- The panel closes a window in the end of a moving camera head and holds four sockets whose cables tug at it.
- Recess: 39.2 x 58.2 mm, corners R3.3. Its floor is flat but the skin slopes 0.7° across it, so it is 1.6 mm deep at the +x edge and 1.1 mm at the -x edge. Nothing may stand above the skin except sockets and screw heads. M2 threads lie at its corners, on 33 x 52.2 mm.
- Datum: the recess's centre, x across and y along.
- Lens socket, M11 body: (7.8, -15.6).
- Filter socket, M13 body: (7.3, 18.4).
- BNC with a 9 mm neck and four M3 on a 12.7 mm square: (7.3, 1.1).
- Camera socket, shell 8.4 x 24.6 mm along y, with M3 posts 33.3 mm apart: (-10, -2.4).
- It shows, and should match the head around it; indoors.
- Volume: 2,000 a year, with no money for a die.

Four sockets crowd a small plate, so the webs decide the sheet. The thinnest, between the camera socket's slot and its post holes, is 1.45 mm. In 1 mm steel that still cuts cleanly and stays stiff when a cable pulls. A 1.2 mm sheet would stand 0.1 mm above the skin at the -x edge, where nothing may. The 1 mm sheet lies 0.6 mm below the skin at the +x edge and 0.1 mm below it at the -x edge, which leaves room for thin paint, and it has 58% of the thicker one's stiffness.

The lens, filter and BNC sockets sit on the sheet's front and the camera socket on its back, so the first three reach 0.2 mm deeper than they would through 1.2 mm. A 0.2 mm shim washer on each M3 post, between sheet and camera socket, keeps all four level on the circuit board they share.

It is laser-cut, which needs no die and makes every opening in one pass, then deburred and painted. There are no bends, because the recess supports the edge all round.

The outline is 38.6 x 57.6 mm with R3 corners, leaving 0.3 mm on each side for paint and the recess's tolerance. The round sockets get holes 0.3 mm over their threads, and the BNC's neck gets 9.4 mm. The camera socket's slot is 11.2 x 27 mm, at least 1.2 mm clear of its shell all round. Clearance holes of 3.4 and 2.4 mm take the M3 and M2 screws.

The part in build123d (millimetres):

```python
"""Head panel. The recess's centre lies at (14.7, 154.6) here, and the sheet's back at z = 0."""

from build123d import *

CLEAR = {2: 2.4, 2.5: 2.9, 3: 3.4, 4: 4.5}
PANEL_T = 1  # the recess is only 1.1 deep at its -x edge
PANEL_R = 3
LENS_AT, FILTER_AT, SDI_IN, SDI_SCREWS = (22.5, 139), (22, 173), (22, 155.7), 12.7
LENS_PINS, FILTER_PINS = [(9, 3.1), (3, 1.1)], [(6, 3.6)]  # count, radius
LENS_SOCKET, FILTER_SOCKET = (14, 12.5, 6.8, 11, LENS_PINS), (16, 14.5, 9.3, 13, FILTER_PINS)  # flange, barrel, height, thread, pins
DSUB_AT = (4.7, 152.2)
DSUB_POSTS = 33.3
HEAD_PANEL, HEAD_PANEL_AT, HEAD_PANEL_SCREWS = (38.6, 57.6), (14.7, 154.6), (33, 52.2)


def panel_blank(size, screws, at):
    """A panel's outline with its screw holes, centred on at."""
    with BuildSketch() as blank:
        with Locations(at):
            RectangleRounded(*size, PANEL_R)
            with GridLocations(*screws, 2, 2):
                Circle(CLEAR[2] / 2, mode=Mode.SUBTRACT)
    return blank.sketch


with BuildPart() as panel:
    with BuildSketch():
        add(panel_blank(HEAD_PANEL, HEAD_PANEL_SCREWS, HEAD_PANEL_AT))
        for at, socket in ((LENS_AT, LENS_SOCKET), (FILTER_AT, FILTER_SOCKET)):
            with Locations(at):
                Circle(socket[3] / 2 + 0.15, mode=Mode.SUBTRACT)
        with Locations(SDI_IN):
            Circle(4.7, mode=Mode.SUBTRACT)
            with GridLocations(SDI_SCREWS, SDI_SCREWS, 2, 2):
                Circle(CLEAR[3] / 2, mode=Mode.SUBTRACT)
        with Locations(DSUB_AT):
            RectangleRounded(11.2, 27, 1, mode=Mode.SUBTRACT)
            with GridLocations(0, DSUB_POSTS, 1, 2):
                Circle(CLEAR[3] / 2, mode=Mode.SUBTRACT)
    extrude(amount=PANEL_T)

result = panel.part
```
